This wall backs the front rubber blade of a curved squeegee and forms the front of its suction channel.

Set out from the floor and from the arc's centre. The blade is 3 mm thick and 56 mm high, and stands on the floor. Its rear face follows a radius of 455 mm over 56 degrees to each side. A strap, 2 mm thick, clamps it from the front with M5 × 10 screws at 40 mm height, at 0, 26 and 52 degrees on both sides. Above lies a stainless plate whose underside is 68 mm high. In the middle, the channel's rear wall begins 41 mm behind the blade's rear face, and 35 mm of that must stay open for the suction port.

The blade drags with up to 100 N in all and needs room to bend at its foot. Dirty water and detergent run over everything. We need 200 a year; strips over 300 mm can't be tumbled.

Strap and blade take up 5 mm of the M5 × 10 screws, which leaves 5 mm for thread. So the wall is 5 mm thick and tapped itself: no loose nuts stand in the dirty water. The channel keeps 36 mm in the middle.

It is cut from 304 stainless steel, which suits detergent and matches the plate it is welded to. The strip is rolled to a 455 mm radius on the blade's side and spans the full 112 degrees, about 890 mm along the curve. The holes are drilled in a jig after rolling, so they point at the arc's centre.

The wall hangs from the plate at 68 mm down to 22 mm above the floor. The blade is backed where the strap clamps it, and its lowest 22 mm are free to bend. The drag of 100 N, spread over that length, is slight for this section. As the strip is too long to tumble, its edges are brushed.

The part in CadQuery (millimetres):

```python
"""Front wall."""

import math
import cadquery as cq


def sind(angle):
    return math.sin(math.radians(angle))


def cosd(angle):
    return math.cos(math.radians(angle))


BEAM_Z, BEAM_T, BEAM_WALL, BEAM_FOOT_Z = 72, 4, 5, 22
FRONT_ARC = (-205, 455, 56)  # centre y, radius under the blade, half angle
STRAP_Z = 40
STRAP_SCREW_ANGLES = (-52, -26, 0, 26, 52)


def arc_strip(arc, thickness, z0, z1):
    """A strip rolled round one of the squeegee's arcs."""
    angle = arc[2]
    return (
        cq.Workplane("XY", origin=(0, 0, z0))
        .moveTo(*arc_point(arc, -angle))
        .threePointArc(arc_point(arc, 0), arc_point(arc, angle))
        .lineTo(*arc_point(arc, angle, thickness))
        .threePointArc(arc_point(arc, 0, thickness), arc_point(arc, -angle, thickness))
        .close()
        .extrude(z1 - z0)
    )


def arc_point(arc, angle, offset=0):
    centre, radius, _ = arc
    return (radius + offset) * sind(angle), centre + (radius + offset) * cosd(angle)


def strap_seats(arc):
    """Planes of the strap screws on an arc; they face away from the beam."""
    return [
        cq.Plane(origin=(*arc_point(arc, a), STRAP_Z), xDir=(0, 0, 1), normal=(-sind(a), -cosd(a), 0))
        for a in STRAP_SCREW_ANGLES
    ]


arc = FRONT_ARC
thickness = BEAM_WALL
z0 = BEAM_FOOT_Z
z1 = BEAM_Z - BEAM_T
hole = 5

strip = arc_strip(arc, thickness, z0, z1)
for plane in strap_seats(arc):
    strip = strip.cut(cq.Workplane(plane).circle(hole / 2).extrude(thickness + 1, both=True))

result = strip
```
